- Joins two geared drives in a robot digit: it turns on the lower one and carries the upper, bending one.
- Datum: bending axis Z at mid-width; X outward along the digit, Y to the hand's back.
- Bending drive: output face at Z 11.75, four M2 threads on a 6.4 mm circle at 45°. Its nose sweeps a radius of 11.1.
- Lower drive: output face at X −20.1, same four threads; its 10 mm journal stands 1.55 proud of the bearing in a 13.6 mm opening.
- A separate side plate closes the side at Z −11.75, with three M1.6 screws at X −14.4; Y −2.3, 2, 6.3.
- A 2 × 10 mm hardened stop pin along Y, fitted in three of every four: axis at X −18.4, outer end at Y 13.6.
- For the fourth, a 2 mm stop pin stands in the lower drive's face, 14.4 from the X axis and out to X −14.2. The front of the yoke's base, at Y −9.8, meets it at either end of the turn.
- The next link's plate, at Z 11.75 to 13.75, starts at X 9.8. It bends 94° to the front and 11° back, and must be stopped soon after.
- 0.70 Nm about either axis.
- 400 a year, indoors.

Two output faces at right angles must stay true to each other, so I mill the yoke in one piece from 6061 bar. A bent sheet would leave that angle to the bend. It is an L, open on one side, so that the drive can go in before the other plate closes it.

The 2 mm side plate takes 0.70 Nm in its plane. Where it meets the base it is 17.3 mm deep: 700 / 100 mm³ = 7 MPa. Each of the four screws sees 0.70 / (4 × 0.0032) = 55 N.

The 4 mm base begins at 12.4 mm, which leaves 1.3 mm to the sweeping nose, or 1 mm over the screw heads. Below it a 15 mm boss gives the stop pin 3.9 mm of press fit. A 13 mm collar, bored 10.02, reaches 0.8 mm over the journal and centres the yoke.

The plate's front corner is rounded at 7.5 mm to let the joint close. The back corner stays square and meets the next plate at about 17°.

CAD program (CadQuery, mm):

```python
"""Yoke."""

import math
import cadquery as cq

HALF_WIDTH = 9.8
PAD_Z = 11.75
MAIN_BEARING_BORE = 10  # 6700, 435 N static
LEAD_IN = 0.25
OUTPUT_SCREW_COUNT, OUTPUT_SCREW_R = 4, 3.2  # each link is screwed straight to the output's end
PRESS = 0.012
SLIP = 0.02
STOP_D = 2
SWIVEL_STOP_Z = 1.7
SWIVEL_STOP_FOOT = 3.6
PLATE_T = 2
CHEEK_R = 7.5
SIDE = PAD_Z + PLATE_T
BASE_IN, BASE_OUT = 12.4, 16.4  # the base's inner and outer faces
BOSS_D, BOSS_H = 15, 3.7
COLLAR_D, COLLAR_H = 13, 0.8  # it centres the yoke on the output
CHEEK_SCREWS = [-2.3, 2, 6.3]  # they enter the middle of the bracket's base


def polar(start, length, angle):
    return start[0] + length * math.cos(math.radians(angle)), start[1] + length * math.sin(math.radians(angle))


OUTPUT_SCREWS = [polar((0, 0), OUTPUT_SCREW_R, (k + 0.5) * 360 / OUTPUT_SCREW_COUNT) for k in range(OUTPUT_SCREW_COUNT)]
PITCH = {1.6: 0.35, 2: 0.4, 2.5: 0.45, 3: 0.5, 4: 0.7, 8: 1.25}
HEAD = {1.6: 3, 2: 3.8, 2.5: 4.7, 3: 5.5}  # ISO 7046
CLEAR = {1.6: 1.8, 2: 2.2, 2.5: 2.7, 3: 3.2, 4: 4.5, 8: 8.5}
DRILL_POINT = 140


def point_height(r):
    return r / math.tan(math.radians(DRILL_POINT / 2))


def tapped(size, depth):
    """A tapped hole's tool, from the origin up along Z."""
    pitch = PITCH[size]
    core, end = (size - pitch) / 2, depth + 2 * pitch
    return (
        cq.Workplane("XZ")
        .polyline([(0, 0), (size / 2, 0), (size / 2, depth), (core, depth), (core, end), (0, end + point_height(core))])
        .close()
        .revolve(360, (0, 0, 0), (0, 1, 0))
    )


def dowelled(size, depth, fit):
    """A reamed hole's tool, from the origin down along Y."""
    r, sink = (size + fit) / 2, (size + 0.2) / 2
    return (
        cq.Workplane("XY")
        .polyline([(0, 0), (sink, 0), (r, r - sink), (r, -depth), (0, -depth - point_height(r))])
        .close()
        .revolve(360, (0, 0, 0), (0, 1, 0))
    )


BOSS_FACE = -BASE_OUT - BOSS_H

# Round in front to let the joint close; the square corner at the back is the stop.
cheek = (
    cq.Workplane("XY", origin=(0, 0, PAD_Z))
    .moveTo(-BASE_OUT, HALF_WIDTH)
    .lineTo(CHEEK_R - 1, HALF_WIDTH)
    .tangentArcPoint((CHEEK_R, HALF_WIDTH - 1), relative=False)
    .lineTo(CHEEK_R, 0)
    .tangentArcPoint((0, -CHEEK_R), relative=False)
    .lineTo(-BASE_IN, -CHEEK_R)
    .lineTo(-BASE_IN, -HALF_WIDTH)
    .lineTo(-BASE_OUT, -HALF_WIDTH)
    .close()
    .extrude(PLATE_T)
)
base = cq.Workplane("XY").box(BASE_OUT - BASE_IN, 2 * HALF_WIDTH, 2 * PAD_Z).translate((-(BASE_IN + BASE_OUT) / 2, 0, 0))
boss = cq.Workplane("YZ", origin=(BOSS_FACE, 0, 0)).circle(BOSS_D / 2).extrude(BOSS_H)
collar = (
    cq.Workplane("YZ", origin=(BOSS_FACE - COLLAR_H, 0, 0))
    .circle(COLLAR_D / 2)
    .circle((MAIN_BEARING_BORE + SLIP) / 2)
    .extrude(COLLAR_H)
    .faces("<X")
    .edges(cq.selectors.RadiusNthSelector(0))
    .chamfer(LEAD_IN)
)

yoke = (
    cheek.union(base)
    .union(boss)
    .union(collar)
    .copyWorkplane(cq.Workplane("XY", origin=(0, 0, SIDE)))
    .pushPoints(OUTPUT_SCREWS)
    .cskHole(CLEAR[2], HEAD[2], 90, depth=PLATE_T)
    .copyWorkplane(cq.Workplane("YZ", origin=(-BASE_IN, 0, 0)))
    .pushPoints(OUTPUT_SCREWS)
    .cskHole(CLEAR[2], HEAD[2], 90)
)
for y in CHEEK_SCREWS:
    yoke = yoke.cut(tapped(1.6, 3.7).translate((-(BASE_IN + BASE_OUT) / 2, y, -PAD_Z)))
swivel_stop = dowelled(STOP_D, BOSS_D / 2 - SWIVEL_STOP_FOOT, -PRESS)
yoke = yoke.cut(swivel_stop.translate((BOSS_FACE + SWIVEL_STOP_Z, BOSS_D / 2, 0)))

result = yoke
```
